- Conductor through a 10 kV porcelain bushing on a transformer's lid. It also pulls the bushing's top seal tight.
- Heights are from the porcelain's lower end. The porcelain is 325 mm long with a bore of 16 mm; its lower face is flat, 56 mm across.
- On its upper end sit a 3 mm seal, bored 12.2 mm, a cap 25 mm thick with an M12 thread, an M12 nut 12 mm high, a cable lug 5 mm thick and a second such nut. The stack ends at 382 mm.
- Below the porcelain, two 6 mm² winding leads are soldered on from the side.
- Current 29 A. The lower end is in hot oil, the upper in air at up to 40 °C.
- Three bushings in each transformer, so 600 stems a year.

The stem must hang from the porcelain's lower end and be tightened from above, so it is a long bolt: a 12 mm shank with a round head of 22 mm. The head can't enter the 16 mm bore and bears on the porcelain round it.

Turned from 22 mm bar, 70% of the metal along the shank would become chips. I upset the head on 12 mm rod instead. It takes 27 mm of rod, 2.2 diameters, which is short enough not to buckle. Brass C260 is ductile enough for that, conducts well enough for 29 A and takes solder.

The head is 8 mm high, and its rim gives the two winding leads a place to be soldered.

The shank is 385 mm long and ends 3 mm above the last nut. Its M12 thread is cut over the top 70 mm and so starts 13 mm below the cap, which can follow the seal down. At the thread the current density is 29/84 = 0.35 A/mm².

CAD program (build123d, mm):

```python
"""HV stem. Its z = 0 lies 75 mm above the porcelain's lower end."""

from build123d import *

HV_PORCELAIN_Z = (-75, 250)
HV_STEM_HEAD = (22, 8)
HV_STEM_TOP = HV_PORCELAIN_Z[1] + 60
UP = (Align.CENTER, Align.CENTER, Align.MIN)


def rod(d, start, end, at=(0, 0), mode=Mode.ADD):
    """A cylinder along z between two heights."""
    with Locations((*at, start)):
        Cylinder(d / 2, end - start, align=UP, mode=mode)


low, (head, height) = HV_PORCELAIN_Z[0], HV_STEM_HEAD
with BuildPart() as part:
    rod(12, low, HV_STEM_TOP)
    rod(head, low - height, low)

result = part.part
```
